- Guides one end of the moving crossbar of a workshop press along an upright.
- Datum: the middle of the upright's back, level with the crossbar's centre line.
- Upright: a powder-coated channel, 90 mm front to back and 44 mm outward, its back corners rounded 10 mm. The two uprights stand 470 mm apart.
- Crossbar: thin rectangular tube, 60 mm front to back and 40 mm high. Its square end stops 7 mm short of the datum.
- Motion: 154 mm down, slowly, under a hand-pumped jack; then back up on two springs that may pull unequally. The bar must not wedge when it tilts.
- The pressing force goes straight from jack to work and doesn't pass through the crossbar.
- Greased monthly, in damp and oily surroundings.
- Quantity: 6,000 a year.

Since no pressing force comes this way, a light U round the upright is enough. It is cut from 3 mm S235, bent, and welded to the end of the tube.

Inside it measures 93 mm, so there is 1.5 mm of play at the front and rear of the upright for coating, grease and bending tolerance. The legs are 43 mm long and lap the upright's flanges by 36 mm, so the bar can't swing off to the front or rear.

With the bar centred, the back is 4 mm clear of the upright. Over both shoes the crossbar is then 462 mm long. With shoes 50 mm high its diagonal is √(462² + 50²) = 464.7 mm, less than the 470 mm between the uprights, so it can't wedge between them when it tilts.

The height also leaves 5 mm above and below the 40 mm tube for the weld. The shoe is tumbled, so that no burr scrapes the upright's coating, and powder coated with the crossbar.

The part in CadQuery (millimetres):

```python
"""Guide shoe. Origin at the middle of its own back, 7 mm from the datum toward the crossbar; +x points outward."""

import cadquery as cq

UPRIGHT_D = 90
SHOE_H, SHOE_W, SHOE_T, SHOE_R, SHOE_PLAY = 50, 43, 3, 4, 1.5


def u_channel(width, legs, t, r, height):
    """A bent U with its back on x = 0 and its legs toward +x."""
    outer = (
        cq.Workplane("XY")
        .box(legs, width, height, centered=(False, True, True))
        .edges("|Z and <X")
        .fillet(r + t)
    )
    inner = (
        cq.Workplane("XY")
        .box(legs, width - 2 * t, height, centered=(False, True, True))
        .edges("|Z and <X")
        .fillet(r)
        .translate((t, 0, 0))
    )
    return outer.cut(inner)


shoe = u_channel(UPRIGHT_D + 2 * (SHOE_PLAY + SHOE_T), SHOE_W, SHOE_T, SHOE_R, SHOE_H)

result = shoe
```
